- Buffer button that ends the travel of two sliding axes on a cutting machine. One on the carriage runs against one at each end of the track.
- The same button is also the target for inductive end sensors, 8 mm across, which pass 1.2 mm above it and need a target at least as wide.
- Seats: 8 mm bores at least 2.3 mm deep, each centred on an M4 thread or clearance hole.
- The two facing surfaces that carry the buttons are 5 mm apart. Each button must clear the surface opposite.
- On one axis the buttons meet 2 mm off centre.
- Load: 350 N sideways when the drive stalls against the stop.
- Oil, dust and sparks.
- 2,400 a year.

At 2,400 a year, one button should serve every place. It is turned from free-cutting steel bar and blackened. Steel also makes it visible to the inductive sensors.

The head is 12 mm across and 4 mm high. In a 5 mm space it clears the opposite surface by 1 mm, and two facing heads overlap by 3 mm. Being round, they still meet rim to rim when they are 2 mm off centre, and no button has to be turned to a given angle.

A 7.9 mm spigot, 2 mm long, drops into the 8 mm bore and takes the side load, so the M4 screw only holds the button down. Around the 4.5 mm hole the spigot has 33 mm² of steel: 350 / 33 = 11 MPa in shear. The screw head is countersunk, which leaves the top flat for the sensor.

The model, in FreeCAD:

```python
"""Travel stop."""

import FreeCAD as App
import Part
from FreeCAD import Vector

CLEAR = {2: 2.4, 3: 3.4, 4: 4.5, 5: 5.5, 6: 6.6, 8: 9}
SINK = 2.24
STOP_D, STOP_H, STOP_SPIGOT = 12, 4, (7.9, 2)
CHAMFER = 0.3

# Head and spigot, with a chamfered lead-in at the spigot's end
spigot_r, spigot_h = STOP_SPIGOT[0] / 2, STOP_SPIGOT[1]
head = Part.makeCylinder(STOP_D / 2, STOP_H)
spigot = Part.makeCylinder(spigot_r, spigot_h - CHAMFER, Vector(0, 0, CHAMFER - spigot_h))
lead_in = Part.makeCone(spigot_r - CHAMFER, spigot_r, CHAMFER, Vector(0, 0, -spigot_h))
stop = head.multiFuse([spigot, lead_in]).removeSplitter()

# Countersunk clearance hole, right through
hole_r, sink_r = CLEAR[4] / 2, SINK * 4 / 2
sink_depth = sink_r - hole_r
hole = Part.makeCylinder(hole_r, STOP_H + spigot_h + 1, Vector(0, 0, -spigot_h - 1))
sink = Part.makeCone(hole_r, sink_r, sink_depth, Vector(0, 0, STOP_H - sink_depth))
stop = stop.cut(hole.fuse(sink))

result = stop
Part.show(result)
```
